- Takes the force of two nested compression springs in a robot's balancer and passes it to a pull rod.
- Datum: the rod's rear end. The rod has an M76×2 thread for 36 mm, is plain to 40 mm, and is 80 mm in diameter beyond that. Thread locker secures the joint.
- The springs stand on the front side and push it backward, off the rod's end.
- Outer spring: 288 mm outside, 34 mm wire, up to 38 kN. Inner spring: 212 mm outside, 26 mm wire, up to 23 kN. Both end in one plane, and the inner one has to be kept central.
- The housing's bore is left as cast, 304 mm, and must not be touched.
- For service, two M16 screws push on the rear side, 58 mm from the axis.
- The load swings with every move of the arm.
- 1,000 a year.

The shape is a disc with a low hub, and 1,000 a year justify a pattern. A ductile iron casting saves turning a third of a 292 mm steel blank to chips.

The disc is 292 mm wide. It carries the outer spring fully and clears the rough bore by 6 mm all round. It is 25 mm thick: taken as a plate held at the hub, both springs bend it with about 4,700 N mm per mm of hub circumference, or 45 MPa. A hub of 154 mm, 15 mm high, centres the inner spring with 3 mm to spare on each side.

The springs push the piston off the rod, so the thread carries all 61 kN. It is 34 mm long, which gives about 15 MPa in shear. No shoulder or nut clamps it, so it must be put together with thread locker, which keeps it from working loose as the load swings. The last 6 mm is opened to 77 mm, to pass the rod's plain part. The flat rear face takes the service screws.

The model, in build123d:

```python
"""Piston."""

from collections import namedtuple
from math import acos, sin, tan
from build123d import *

HERE = Location()
Round = namedtuple("Round", "outside inside edge", defaults=[(), 0.8])  # steps of (diameter, length[, end diameter]) from z = 0


def outline(corners):
    """A face through corners (x, y) or (x, y, radius)."""
    turns = []
    for a, b, c in zip([corners[-1], *corners], corners, [*corners[1:], corners[0]]):
        p = Vector(*b[:2])
        u, v = (Vector(*a[:2]) - p).normalized(), (Vector(*c[:2]) - p).normalized()
        half = acos(u.dot(v)) / 2
        turns.append([p + u * (b[2] / tan(half)), p + (u + v).normalized() * (b[2] / sin(half) - b[2]), p + v * (b[2] / tan(half))] if len(b) > 2 else [p])
    return closed(turns)


def closed(turns):
    edges = []
    for turn, following in zip(turns, [*turns[1:], turns[0]]):
        edges += [Edge.make_three_point_arc(*turn)] if len(turn) > 1 else []
        edges.append(Edge.make_line(turn[-1], following[0]))
    return Face(Wire(edges))


def turned(corners, place=HERE, mode=Mode.ADD, arc=360):
    """Revolves a half section (r, z[, radius]) about the place's Z axis."""
    revolve(place * (Plane.XZ * outline(corners)), place.z_axis, arc, mode=mode)


def contour(steps, edge, inside=False):
    """One side of a turned piece's half section as (r, z), with every outer corner chamfered."""
    out, z, into = [], 0, 1 if inside else -1
    for k, (d, length, *cone) in enumerate(steps):
        r0, r1 = d / 2, (cone[0] if cone else d) / 2
        drop0 = into * ((steps[k - 1][2] if len(steps[k - 1]) > 2 else steps[k - 1][0]) / 2 - r0) if k else 2 * edge
        drop1 = into * (steps[k + 1][0] / 2 - r1) if k + 1 < len(steps) else 2 * edge
        c0, c1 = (max(min(edge, drop / 2), 0) * bool(d and not cone) for drop in (drop0, drop1))
        out += [(r0 + into * c0, z), (r0, z + c0), (r1, z + length - c1), (r1 + into * c1, z + length)]
        z += length
    return list(dict.fromkeys(out))


def length_of(shape):
    return sum(step[1] for step in shape.outside)


def half_section(shape):
    return contour(shape.outside, shape.edge) + contour(shape.inside or [(0, length_of(shape))], shape.edge, True)[::-1]


def lathe(shape):
    turned(half_section(shape))


PISTON = Round([(292, 25), (154, 15)], [(76, 34), (77, 6)], 1.2)
shape = PISTON

with BuildPart() as part:
    lathe(shape)

result = part.part
```
